- Turns the cutter of a gear shaper through a worm wheel. The head swings about this worm's axis, so the distance to the wheel cannot be adjusted.
- Wheel: 90 teeth, module 3, 36 mm wide, axis 159 mm away, cut to suit the worm. One worm turn moves it one tooth, right-handed.
- Backlash must be set to 0.04 mm, and reset after wear.
- Datum: the wheel's axis; plus is toward the drive.
- Ball bearings, 25 mm bore, fill 108 to 123 mm on both sides. A 5 mm spacing ring lies inside each.
- Drive gear: 25 mm bore, from 211.9 to 246.8 mm, with a hole for a 6 mm cross pin at 238.9 mm.
- It is fitted endways through 80 mm bores.
- Estimated load, to be tested: 300 N m at the wheel, so 300/0.135 = 2.2 kN of thrust and about 9 N m on the worm. Up to 67 rev/min, in oil.
- 40 a year.

With the centre distance fixed, backlash has to be taken up along the worm. I give the two flanks of its single thread different leads, 9.35 and 9.5 mm. The thread then thickens toward the drive end by 0.15 mm a turn, and moving the worm 1 mm away from the drive takes up 0.016 mm.

The pitch diameter is 2 × 159 − 270 = 48 mm, and the outside 54 mm, which passes the 80 mm bores. The thread is 66 mm long, about seven turns.

The shaft is 30 mm thick between shoulders at ±103 mm. Over the 25.01 mm bearing seats that leaves a 2.5 mm step to carry the thrust through the rings. Beyond the bearing the drive end is 24.96 mm, so bearing and gear slip over it. A 6 mm cross pin holds the gear: 9 N m on a 25 mm shaft is only 360 N at each end of the pin.

Worm and shaft are one piece of 16MnCr5, turned and chased between centres, case-hardened against the sliding, then ground.

The model, in build123d:

```python
"""Cutter worm."""

import math
from functools import cache
from build123d import *

LEFT, RIGHT, FRONT, BACK, DOWN, UP = (Vector(v) for v in ((-1, 0, 0), (1, 0, 0), (0, -1, 0), (0, 1, 0), (0, 0, -1), (0, 0, 1)))
ADD = Mode.ADD
CUT = Mode.SUBTRACT


def both(half, middle=0):
    return middle - half, middle + half


BEARINGS = {"6205": (25, 52, 15), "6008": (40, 68, 15), "32008": (40, 68, 19), "32211": (55, 100, 26.75),
            "32213": (65, 120, 32.75), "32926": (130, 180, 32), "32930": (150, 210, 38)}  # bore, outside, width
PLAY = 0.04
FLOAT = 0.1
PIN_FIT = 0.02
BALL_FIT = 0.01
PRESSURE = math.radians(20)
BACKLASH = 0.05
PIN_D = 6
SLOT_WALL = 193
WORM_MODULE = 3
WORM = (48, 1)
TABLE_TEETH = 180
DUPLEX, INDEX_BACKLASH, WORM_RING = (9.35, 9.5), 0.04, 5  # leads of a master worm's two flanks: 1 of shift takes up 0.016
WORM_L = 66
CUTTER_WHEEL = 90
TRUNNION_X = 108
TRAIN_D = 25
BUSH_FLANGE = 4
MITRE_BACK = 62
CHANGE_W = 20
TRAIN_X = -(WORM[0] + WORM_MODULE * TABLE_TEETH) / 2
TRANSFER_X, TRANSFER_PIN = TRAIN_X + MITRE_BACK + FLOAT, 27
TRANSFER_L = -SLOT_WALL - BUSH_FLANGE - TRANSFER_X


def plane_of(axis, at):
    """The plane across an axis; its two coordinates are the other axes in the order x, y, z."""
    return {"x": Plane.YZ.offset(at), "y": Plane.XZ.offset(-at), "z": Plane.XY.offset(at)}[axis]


def pull(sketch, axis, span, mode):
    way = {"x": RIGHT, "y": BACK, "z": UP}[axis]
    extrude(plane_of(axis, min(span)) * sketch, amount=max(span) - min(span), dir=way, mode=mode)


def boss(axis, at, d, span, mode=ADD):
    """Rounds of diameter d along the axis, at one place or a list of places."""
    with BuildSketch() as s:
        with Locations(*(at if isinstance(at, list) else [at])):
            Circle(d / 2)
    pull(s.sketch, axis, span, mode)


def bore(axis, at, d, span):
    boss(axis, at, d, span, CUT)


def outline(corners):
    """A face from corners (u, v) or (u, v, radius)."""
    points = [c[:2] for c in corners]
    if sum(a[0] * b[1] - b[0] * a[1] for a, b in zip(points, points[1:] + points[:1])) < 0:
        points.reverse()
    with BuildSketch() as s:
        Polygon(*points, align=None)
        for u, v, r in (c for c in corners if len(c) > 2):
            fillet(s.vertices().sort_by_distance((u, v, 0))[0], r)
    return s.sketch


def turned(corners, mode=ADD):
    """A body of revolution about z from corners (radius, z)."""
    revolve(Plane.XZ * outline(corners), Axis.Z, mode=mode)


def stepped(start, steps, hole=0, lead=1):
    """A turned piece along z: each step is (diameter, z at its end); both ends have a lead-in."""
    rim, z = [], start
    for d, end in steps:
        rim += [(d / 2, z), (d / 2, end)]
        z = end
    if lead:
        (first, _), (last, _) = rim[0], rim[-1]
        rim = [(first - lead, start), (first, start + lead), *rim[1:-1], (last, z - lead), (last - lead, z)]
    turned([(hole / 2, start), *rim, (hole / 2, z)])


def duplex_flanks(teeth):
    """Side, lead, angle and half the gap at the pitch line, for each flank of a master worm; both have the base pitch of its wheel."""
    m, flanks = WORM_MODULE, []
    for side, lead in zip((-1, 1), DUPLEX):
        angle = math.acos(math.pi * m * math.cos(PRESSURE) / lead)
        crown = m * teeth / 4 * math.tan(PRESSURE) * (angle - PRESSURE) ** 2
        flanks.append((side, lead, angle, (math.pi * m / 2 - BACKLASH * m + INDEX_BACKLASH) / 2 + crown))
    return flanks


def duplex_thread(teeth):
    """A right-hand master worm about z = 0 with a gap on +x. Its thread thickens toward -z, so a shift toward +z takes up the backlash."""
    r, m = WORM[0] / 2, WORM_MODULE
    Cylinder(r + m, WORM_L, rotation=(0, 0, 40))
    reach = math.ceil(WORM_L / 2 / DUPLEX[0])
    for k in range(-reach - 1, reach):
        rails = [Pos(0, 0, k * lead + side * (half + rise * math.tan(angle))) * Edge.make_helix(lead, lead, r + rise)
                 for side, lead, angle, half in duplex_flanks(teeth) for rise in (m + 0.5, -1.25 * m)[::side]]
        walls = [Face.make_surface_from_curves(a, b) for a, b in zip(rails, rails[1:] + rails[:1])]
        caps = [Face(Wire.make_polygon([rail @ end for rail in rails])) for end in (0, 1)]
        add(Solid(Shell(walls + caps)).fix(), mode=CUT)


def cross_holes(*holes):
    """Reamed pin holes through a shaft along z: each is (axis, z)."""
    for axis, z in holes:
        bore(axis, (0, z), PIN_D - PIN_FIT, both(60))


@cache
def make_cutter_worm():
    """Along z, with the wheel's axis at z = 0. The drive end points toward -z, so the brief's plus is -z here."""
    journal, shoulder, end = TRAIN_D + BALL_FIT, TRUNNION_X - WORM_RING, TRUNNION_X + BEARINGS["6205"][2]
    with BuildPart() as p:
        duplex_thread(CUTTER_WHEEL)
        stepped(TRANSFER_X + CHANGE_W - TRANSFER_L, [(TRAIN_D - PLAY, -end), (journal, -shoulder), (30, shoulder), (journal, end)])
        cross_holes(("y", TRANSFER_X + CHANGE_W - TRANSFER_PIN))
    return p.part


result = make_cutter_worm()
```
